In a parallelogram lifting arm, a rod with its end pins 1,000 mm apart keeps the far joint level, and this part is the rod's middle. It joins two coaxial steel end fittings whose shoulders face each other 820 mm apart; from each shoulder a spigot, 27.3 mm across and 25 mm long, points inward. An emergency stop pulls the rod with up to 20 kN, and a folded arm can push it with about 2 kN. Everything must stay within 45 mm of the rod's axis, and 30 are needed a year.

Pull governs, so this can be a length of stock tube welded to both fittings. A 33.7 × 3 mm tube has a nominal bore of 27.7 mm, which slips over the spigots with 0.2 mm a side and lines the fittings up for welding. As sold, though, the tube may be 0.5 mm under in diameter and 0.3 mm over in wall, which leaves a bore of 26.6 mm, and welded tube also has a seam inside. An end that doesn't pass over its spigot is therefore bored to 27.7 mm, 27 mm deep.

Its section is π × 30.7 × 3 = 289 mm², so 20 kN gives 69 MPa, and about three times that at the edge of the vent hole, still well below the yield of S355. As a strut pinned at 1,000 mm it would buckle at about 71 kN, against a push of 2 kN.

The tube is sawn square to 820 mm, and its ends are bored where they are tight. The one added feature is a 3 mm hole through one wall, 50 mm from an end and so clear of the spigot. Without it, the air shut in by the second weld would heat up and blow through the molten bead.

The part in OpenSCAD (millimetres):

```openscad
// Tie tube.

$fn = 96;

BEAM_SPAN = 1000;
ROD_END_L = 65;
JAM_NUT = 10;
TIE_D = 33.7;
TIE_WALL = 3;
TIE_COLLAR = 15;
TIE_SPIGOT = 25;
TIE_START = ROD_END_L + JAM_NUT;
eps = 0.01;

module sleeve(bore, d, length) {
    difference() {
        cylinder(d = d, h = length);
        translate([0, 0, -eps])
            cylinder(d = bore, h = length + 2 * eps);
    }
}

// Cutter for a round hole; z points out of the work.
module drill(d, depth) {
    translate([0, 0, -depth])
        cylinder(d = d, h = depth + 3);
}

difference() {
    sleeve(TIE_D - 2 * TIE_WALL, TIE_D, BEAM_SPAN - 2 * (TIE_START + TIE_COLLAR));
    translate([TIE_D / 2, 0, 2 * TIE_SPIGOT])
        rotate([0, 90, 0])
            drill(3, 2 * TIE_WALL);  // vents it while it is welded
}
```
